Please design one of the two crossing steel levers of a pair of kitchen scissors, the one that stops slippery food sliding.

Datum: pivot axis; x to the tip, cutting side −y, sliding face z = 0.

- It turns on a 4.9 mm shank. The rivet's head starts at z = 1.9; a disc spring under it needs 0.5 mm.
- Its twin, turned over, slides on z = 0. Working edge: 60 mm or more; tip within x = 100.
- Fully open, its back lands on a stop 10.3 mm from the axis.
- A plastic handle is moulded round the rear: cheek to x = 17; shank centred on (−26, −8) and (−45, −15); thumb opening x −61 to −108, y −10 to −35, with a 7 mm bar above.
- Bare steel between the shanks grips 28 mm bottle caps and 35 mm nuts, about 48 mm behind the pivot.
- Thumb force: 250 N at x = −85.

Dishwasher use; 200,000 a year.

The space under the rivet's head fixes the thickness: 1.9 − 0.5 = 1.4 mm. I blank the lever from stainless 420 strip, harden it and then grind it, so the edge is still thick in the quench.

The pivot hole is 5 mm, for 0.1 mm of play. Behind it the neck is about 9 mm deep and bears 250 x (85 − 26) / (1.4 x 9²/6) = 780 MPa, well within hardened 420.

The jaw has six teeth on a 29 mm radius, wider than the largest nut. The tang is keyed to the plastic by a 4 mm and a 6 mm hole. It ends in a fork: a horn for the loop's outer rim and a tail inside the bar that the thumb presses.

A 16 degree bevel slims the blade, and a 55 degree facet backs the edge. Along it, 28 notches at 2.2 mm pitch hold the food. They are only 0.2 mm deep, so the edge between them still shears.

That holds only if the two edges press where they cross. A blade left flat has none of the 1.5 mm of bow that this takes, and food would fold between the blades. So after grinding I have the free blade bent toward the twin (−z): 0.6 degrees at each of x = 20, 42 and 64, which gives 0.0105 x (70 + 48 + 26) = 1.5 mm at the tip. Closed, the twin, bowed alike, presses it flat again; the program draws it so and lists the bends in BOW.

CAD program (CadQuery, mm):

```python
"""Serrated blade."""

import cadquery as cq
from math import cos, radians, sin, tan

BLADE_T = 1.4  # ground from 1.52 strip
BLADE_HALF = 10.3
BACK = [(24, BLADE_HALF), (60, 7.9), (88.5, 1.9)]
TIP = (90, 0)
EDGE = [(22, -9.9), (55, -6.6), (88.5, -1.7)]
HEEL = (17.5, -BLADE_HALF)
TANG_BACK = [(-17, -BLADE_HALF), (-22, -12), (-32, -13.8), (-42, -18), (-52, -23.3), (-62.4, -29.4), (-63.6, -27.5)]
TANG_FORK = [(-56.5, -23), (-57, -14), (-62, -8.8)]
TANG_TAIL = [(-86, -8), (-86, -5.5), (-62, -4.2), (-58, -5.5)]
TANG_NECK = [(-26, -4), (-14, 5), (10, BLADE_HALF)]  # under the cheek
CORNER_R, ROOT_FILLET = 1, 3  # the larger radius eases the neck and the fork
PIVOT_D = 5
ANCHORS = [(-41.5, -11.6, 4), (-51, -14.7, 6)]  # (x, y, d)
# Bent after grinding: free, the blade is bowed toward its twin (-z), by 1.5 at the tip, so that the edges press where they cross
BOW = [(20, 0.6), (42, 0.6), (64, 0.6)]  # (x, degrees); drawn flat, as it sits closed
JAW_X, JAW_HALF_GAP, JAW_R = -44.3, 4.7, 29
TEETH, TOOTH_FIRST, TOOTH_STEP, TOOTH_DEPTH = 6, -21, 9.3, 1.8
BEVEL_ANGLE, EDGE_ANGLE = 16, 55
BEVEL_LINE, BEVEL_RUN_OUT, EDGE_RUN_OUT = [(36, -4.9), (93, 1.4)], (14, -13), (14, -12.8)
SERRATIONS, SERRATION_START, SERRATION_PITCH = 28, 2.8, 2.2
SERRATION_R, SERRATION_DEPTH = 0.4, 0.2

UP = cq.Vector(0, 0, 1)


def jaw_teeth():
    """Tips and roots of the jaw, from the rear."""
    points = []
    for k in range(2 * TEETH - 1):
        r = JAW_R + k % 2 * TOOTH_DEPTH
        a = radians(TOOTH_FIRST + k * TOOTH_STEP / 2)
        points.append((JAW_X + r * sin(a), JAW_R - JAW_HALF_GAP - r * cos(a)))
    return points


def upright_at(points):
    """Filter for the upright edges of the blank that stand on the given points."""
    centres = [cq.Vector(x, y, BLADE_T / 2) for x, y in points]
    return lambda e: any((e.Center() - c).Length < 1e-3 for c in centres)


def blank():
    """The stamped outline with its holes."""
    roots = [*TANG_FORK, *TANG_NECK]
    corners = [HEEL, *TANG_BACK, *TANG_FORK, *TANG_TAIL, *jaw_teeth(), *TANG_NECK]
    outline = (
        cq.Workplane("XY")
        .polyline([EDGE[0], *corners, BACK[0]])
        .threePointArc(BACK[1], BACK[2])
        .threePointArc(TIP, EDGE[2])
        .threePointArc(EDGE[1], EDGE[0])
        .close()
    )
    for x, y, d in [(0, 0, PIVOT_D), *ANCHORS]:
        outline = outline.moveTo(x, y).circle(d / 2)
    return (
        outline.extrude(BLADE_T)
        .edges("|Z").filter(upright_at(roots)).fillet(ROOT_FILLET)
        .edges("|Z").filter(upright_at([p for p in corners if p not in roots])).fillet(CORNER_R)
    )


def edge_arc():
    return cq.Edge.makeThreePointArc(*(cq.Vector(*p) for p in EDGE))


def run_out(edge, start):
    """The arc on which the wheel comes in from start to the heel of an edge."""
    heel = edge.positionAt(0)
    arc = cq.Edge.makeTangentArc(heel, edge.tangentAt(0) * -1, start)
    return cq.Edge.makeThreePointArc(start, arc.positionAt(0.5), heel)


def bevels():
    """Each bevel as (line on the inner face from which it rises, angle); both run out ahead of the cheek."""
    drop = cq.Vector(0, -BLADE_T / tan(radians(BEVEL_ANGLE)), 0)
    line = cq.Edge.makeLine(*(cq.Vector(*p) + drop for p in BEVEL_LINE))
    arc = edge_arc()
    end = arc.positionAt(1)
    wide = [run_out(line, cq.Vector(*BEVEL_RUN_OUT) + drop), line]
    steep = [run_out(arc, cq.Vector(*EDGE_RUN_OUT)), arc, cq.Edge.makeLine(end, end + arc.tangentAt(1) * 4)]
    return [(wide, BEVEL_ANGLE), (steep, EDGE_ANGLE)]


def serration_centres():
    edge = edge_arc()
    places = [(SERRATION_START + k * SERRATION_PITCH) / edge.Length() for k in range(SERRATIONS)]
    return [edge.positionAt(u) + edge.tangentAt(u).cross(UP) * (SERRATION_R - SERRATION_DEPTH) for u in places]


def ground_blade():
    blade = blank()
    for path, angle in bevels():
        run = BLADE_T / tan(radians(angle))
        start, along = path[0].positionAt(0), path[0].tangentAt(0)
        wheel = (
            cq.Workplane(cq.Plane(origin=start, xDir=UP.cross(along), normal=along))
            .polyline([(-run, -BLADE_T), (2 * run, 2 * BLADE_T), (-run, 2 * BLADE_T)])
            .close()
            .sweep(cq.Workplane(obj=cq.Wire.assembleEdges(path)), transition="transformed")
        )
        blade = blade.cut(wheel)
    return blade


def make_serrated_blade():
    flare = BLADE_T / tan(radians(EDGE_ANGLE))
    cone = cq.Solid.makeCone(SERRATION_R, SERRATION_R + flare, BLADE_T)
    serrations = (
        cq.Workplane("XY")
        .pushPoints([(c.x, c.y) for c in serration_centres()])
        .eachpoint(lambda loc: cone.moved(loc))
    )
    return ground_blade().cut(serrations)


result = make_serrated_blade()
```
